Lower leg of a walking robot, 2,400 a year. Origin on the knee axis, x along the leg, z to its outer side, mm.

At the knee it grips two 20 discs, faces 51 apart, each with four M2.5 threads on a 14 circle round a screw head 5.6 across. One disc drives, with 2.7 N m at stall; the other runs free. The knee bends from 0 to 135°, and the servo's lead keeps within 18 of the axis.

Further down, a second line starts at x 44.5, z −13.5, turned 30° inward. Along it (u, with w square to it on the outer side) two pieces sit inside the shin, with M2 threads in both their sides. A cross-piece has them at u 25.0 and 45.9, w 25.7; a foot at u 72.8, w 17.3 and 26.3. Their sides converge by 6° each and are 45.8 apart at u 25.0.

Two side plates and the web between them come from one blank of 1.5 mm 5052-H32, so no screws are needed at the top, where the driven side has to carry the free one along. The 6° toe-in is bent while the blank is flat; then the plates are folded down from the web.

The web runs from x = 15.5 to 46 mm. Its nearest edge passes 20.2 mm from the knee axis, outside the lead's 18. It has three slots, 4 mm wide.

Above the crook the plates are 27 mm wide. Through the disc's holes the section modulus is about 146 mm³, so a stalled servo makes 2,700 / 146 = 18.5 MPa. Below it they taper to 18.7 mm at the ankle. Relief slots of 1.5 mm end the web's bends, and 0.8 mm notches the toe-in bends, so the sheet doesn't tear there. Screw holes for cross-piece and foot are 2.4 mm.

The model, in CadQuery:

```python
"""Shin. One folding: the slotted web, and two side plates that toe in below the crook."""

from math import cos, radians, tan
import cadquery as cq

SHEET = 1.5
BEND_R = SHEET  # every bend has one thickness as its inner radius
BEND_OUT = SHEET + BEND_R
M2, M2_5 = 2, 2.5
CLEAR = {M2: 2.4, M2_5: 2.9}
DISC_CIRCLE = 14
HORN_FACE, IDLER_FACE = 26, -25
FORK = HORN_FACE - IDLER_FACE
EAR_HOLE = 8
SHIN_HALF, SHIN_HEAD, SHIN_CHAMFER, SHIN_TOP = 13.5, 14.5, 7, 14.5
WEB_FROM, WEB_TO, RELIEF = 15.5, 46, 1.5
SLOT_W, SLOT_PITCH, SLOT_LENGTHS = 4, 8, (14, 29, 14)
CROOK_AT, CROOK, TOE_IN, NOTCH = 44.5, 30, 6, 0.8
CROOK_W = 2 * SHIN_HALF / cos(radians(CROOK))
CALF, ANKLE = (24, 7), (78, 12.5)  # inner edge of the lower shin: along, across
BRIDGE_SCREWS = (25, 46)
BRIDGE_SCREW_IN = 5.5
FOOT_SCREW_AT = 73
FOOT_SCREW_PITCH = 9
FOOT_L = CROOK_W - ANKLE[1]


def pos(x, y, z=0):
    return cq.Location((x, y, z))


def turn(axis, angle):
    return cq.Location((0, 0, 0), axis, angle)


def folded(edge, angle, thick=SHEET):
    """The place of the panel beyond a bend at this edge; a positive angle folds toward +z."""
    centre = 2 * thick if angle > 0 else -thick
    return edge * pos(0, 0, centre) * turn((0, 1, 0), -angle) * pos(0, 0, -centre)


def bend(edge, width, angle, thick=SHEET):
    """The bend at this edge."""
    centre = 2 * thick if angle > 0 else -thick
    return (
        cq.Workplane(cq.Plane(edge * cq.Plane.named("YZ").location))
        .moveTo(0, thick / 2)
        .rect(width, thick)
        .revolve(abs(angle), (0, centre), (-1 if angle > 0 else 1, centre))
    )


DISC_HOLES = [(DISC_CIRCLE / 2, 0), (0, DISC_CIRCLE / 2), (-DISC_CIRCLE / 2, 0), (0, -DISC_CIRCLE / 2)]
SHIN_EDGE = pos((WEB_FROM + WEB_TO) / 2, FORK / 2 - BEND_R, SHIN_TOP - SHEET) * turn((0, 0, 1), 90)
SHIN_SIDE = cq.Plane((0, FORK / 2, 0), (1, 0, 0), (0, 1, 0)).location  # its y points to the shin's inner edge
TOE_EDGE = SHIN_SIDE * pos(CROOK_AT, SHIN_HALF) * turn((0, 0, 1), CROOK) * pos(0, -CROOK_W / 2)
TOE = folded(TOE_EDGE, -TOE_IN) * pos(0, CROOK_W / 2)
BRIDGE_HOLES = [(along, BRIDGE_SCREW_IN - CROOK_W) for along in BRIDGE_SCREWS]
FOOT_HOLES = [(FOOT_SCREW_AT, FOOT_L / 2 - CROOK_W + side * FOOT_SCREW_PITCH / 2) for side in (-1, 1)]

root = BEND_OUT - SHIN_TOP
inner = cq.Vector(CROOK_AT, SHIN_HALF, 0)
outer = cq.Vector(CROOK_AT + 2 * SHIN_HALF * tan(radians(CROOK)), -SHIN_HALF, 0)
along, across = cq.Vector(NOTCH, 0, 0), (outer - inner).normalized() * NOTCH
upper = [(SHIN_CHAMFER - SHIN_HEAD, SHIN_HALF), (-SHIN_HEAD, SHIN_HALF - SHIN_CHAMFER), (-SHIN_HEAD, SHIN_CHAMFER - SHIN_HALF), (SHIN_CHAMFER - SHIN_HEAD, -SHIN_HALF),
         (WEB_FROM, -SHIN_HALF), (WEB_FROM, root), (WEB_TO, root), (WEB_TO, -SHIN_HALF),
         *((p.x, p.y) for p in (outer - along * 2, outer - across, inner + across, inner - along))]
lower = [(0, -NOTCH), (NOTCH, 0), (CALF[0], -CALF[1]), (ANKLE[0], -ANKLE[1]), (ANKLE[0], -CROOK_W), (NOTCH, -CROOK_W), (0, NOTCH - CROOK_W)]

web = cq.Workplane("XY", origin=(WEB_FROM, 0, SHIN_TOP - SHEET)).box(
    WEB_TO - WEB_FROM, FORK / 2 - BEND_R, SHEET, centered=False
)

# the side plates are drawn flat, then put in their places
side = (
    cq.Workplane("XY")
    .polyline(upper)
    .close()
    .extrude(SHEET)
    .edges("|Z")
    .filter(lambda e: e.Center().x < 0)
    .fillet(3)
    .pushPoints([(WEB_FROM - RELIEF / 2, -SHIN_HALF), (WEB_TO + RELIEF / 2, -SHIN_HALF)])
    .slot2D(2 * (SHIN_HALF + root + RELIEF / 2) + RELIEF, RELIEF, 90)
    .cutBlind(SHEET)
    # the holes by which a fork is screwed to a horn or an idler
    .pushPoints([(0, 0)])
    .circle(EAR_HOLE / 2)
    .cutBlind(SHEET)
    .pushPoints(DISC_HOLES)
    .circle(CLEAR[M2_5] / 2)
    .cutBlind(SHEET)
)
calf = (
    cq.Workplane("XY")
    .polyline(lower)
    .close()
    .extrude(SHEET)
    .edges("|Z and >X")
    .fillet(1.5)
    .pushPoints(BRIDGE_HOLES + FOOT_HOLES)
    .circle(CLEAR[M2] / 2)
    .cutBlind(SHEET)
)

shin = (
    web.union(bend(SHIN_EDGE, WEB_TO - WEB_FROM, -90))
    .union(cq.Workplane(obj=side.val().moved(SHIN_SIDE)))
    .union(bend(TOE_EDGE, CROOK_W - 2 * NOTCH, -TOE_IN))
    .union(cq.Workplane(obj=calf.val().moved(TOE)))
)
shin = shin.union(shin.mirror("XZ"))

for k, length in enumerate(SLOT_LENGTHS):
    slot_at = ((WEB_FROM + WEB_TO) / 2 + (k - 1) * SLOT_PITCH, 0, SHIN_TOP)
    shin = shin.cut(cq.Workplane("XY", origin=slot_at).slot2D(length, SLOT_W, 90).extrude(-SHEET))

result = shin
```
